This plate ties the four arms of a 2.2 kg quadcopter together from below; a second plate does the same from above. Positions are from the aircraft's middle, x aft and y right, in mm.

- Arm clamps, 30 x 28, stand at (±59.8, ±24.1), their length at 51° to x. Each has M3 screws at ±10 along and ±10.5 across, and two 2.5 mm pegs at ±11 along.
- The power board's M3 screws are at (±30, 0) and (0, ±38.5), the bulkhead's at (-40, ±35.5). The screws enter threads in a printed deck and bulkhead below.
- The deck's own 2.5 mm pegs are at (-30, 38) and (30, -38).
- The power board's battery socket, 8 x 17, passes down at (-40.5, 0).
- At full thrust each clamp puts about 170 N into the plate, in its plane, along the arm.
- Mass matters. 250 are needed a year.

The load lies in the plane, so a flat sheet suits it, and at 250 a year a laser cuts every opening without a tool. I choose 1.5 mm 7075-T6, anodised black.

The outline runs out to the clamps' outer ends, so each clamp is backed along its whole length. A 50 x 62 window in the middle saves mass and leaves a rail of about 13.5 mm on each side. Across the middle the arms pull 2 x 170 x cos 51° = 214 N. The rails, less their screw holes, have 30 mm², so the mean stress is about 7 MPa. A 14 mm hole lightens the plate under each clamp, and a 14 x 22 window passes the battery socket.

The pegs locate, so the screws need not: their holes are 3.6 mm, which forgives errors over a wide pattern in a printed deck. Peg holes are 2.7 mm. One of the deck's two is a slot, 1 mm longer, pointing at the other, so the pair fixes position and angle without binding.

CAD program (CadQuery, mm):

```python
"""Lower plate."""

import math
import cadquery as cq

MOTOR_XY, ARM_ANGLE = 212, 51
CORNERS = ((-1, 1), (1, 1), (1, -1), (-1, -1))  # rotors 1 to 4: front right, rear right, rear left, front left
ARM_RUN = MOTOR_XY / math.sin(math.radians(ARM_ANGLE))  # from the centre line to the motor
ARM_CROSS = MOTOR_XY - ARM_RUN * math.cos(math.radians(ARM_ANGLE))
CLAMP_AT = 31
CLAMP_LENGTH = 30
CLAMP_WIDTH = 28
CLAMP_HOLES = [(x, y) for x in (-10, 10) for y in (-10.5, 10.5)]
PILOT_HOLE = 2.7
CLAMP_PILOTS, DECK_PILOTS = [(-11, 0), (11, 0)], [(-30, 38), (30, -38)]
PLATE_T, PLATE_NOTCH, PLATE_CORNER, LIGHTENING_D = 1.5, 66, 3, 14
LOWER_WINDOWS = [(-42, 0, 14, 22), (42, 0, 14, 22), (0, 0, 50, 62)]  # centre, length, width
M3_COARSE = 3.6
SLOT_ROOM = 1
BULKHEAD_SCREWS = [(-40, -35.5), (-40, 35.5)]
POWER_HOLES = [(-30, 0), (30, 0), (0, -38.5), (0, 38.5)]
ARMS = [
    cq.Location(
        cq.Vector(sx * ARM_CROSS, 0, 0),
        cq.Vector(0, 0, 1),
        math.degrees(math.atan2(sy * MOTOR_XY, sx * (MOTOR_XY - ARM_CROSS))),
    )
    for sx, sy in CORNERS
]
CLAMPS = [arm * cq.Location(cq.Vector(CLAMP_AT, 0, 0)) for arm in ARMS]


def spot(frame, x=0, y=0):
    """A point of a frame, in the product's coordinates."""
    px, py, _ = (frame * cq.Location(cq.Vector(x, y, 0))).toTuple()[0]
    return round(px, 3), round(py, 3)


CLAMP_SCREWS, CLAMP_SEATS = (
    [spot(clamp, x, y) for clamp in CLAMPS for x, y in points] for points in (CLAMP_HOLES, CLAMP_PILOTS)
)


def slope(angle):
    return math.tan(math.radians(angle))


def both_sides(half):
    """An outline from its half on +y."""
    return [*half, *((x, -y) for x, y in half[::-1])]


def plate_outline():
    """Both centre plates reach to the outer ends of the four clamps."""
    rear = [spot(CLAMPS[1], CLAMP_LENGTH / 2, s * CLAMP_WIDTH / 2) for s in (1, -1)]
    rear.append((PLATE_NOTCH, rear[1][1] - (rear[1][0] - PLATE_NOTCH) * slope(ARM_ANGLE)))
    return both_sides([*((-x, y) for x, y in rear[::-1]), *rear])


plate = (
    cq.Workplane("XY")
    .polyline(plate_outline())
    .close()
    .extrude(PLATE_T)
    .edges("|Z")
    .fillet(PLATE_CORNER)
)

for x, y, length, width in LOWER_WINDOWS:
    window = cq.Workplane("XY").box(length, width, 4 * PLATE_T).edges("|Z").fillet(PLATE_CORNER)
    plate = plate.cut(window.translate((x, y, 0)))

# a lightening hole between the screws of each clamp, then the screws and the pilots
plate = (
    plate.faces(">Z")
    .workplane(origin=(0, 0, 0))
    .pushPoints([spot(clamp) for clamp in CLAMPS])
    .hole(LIGHTENING_D)
    .pushPoints(CLAMP_SCREWS + POWER_HOLES + BULKHEAD_SCREWS)
    .hole(M3_COARSE)
    .pushPoints(CLAMP_SEATS + DECK_PILOTS[1:])
    .hole(PILOT_HOLE)
)

# a slot, drawn out along the line to the round hole that locates the piece with it
at, toward = DECK_PILOTS
slot_angle = math.degrees(math.atan2(toward[1] - at[1], toward[0] - at[0]))
plate = (
    plate.faces(">Z")
    .workplane(origin=(0, 0, 0))
    .pushPoints([at])
    .slot2D(PILOT_HOLE + SLOT_ROOM, PILOT_HOLE, slot_angle)
    .cutThruAll()
)

result = plate
```
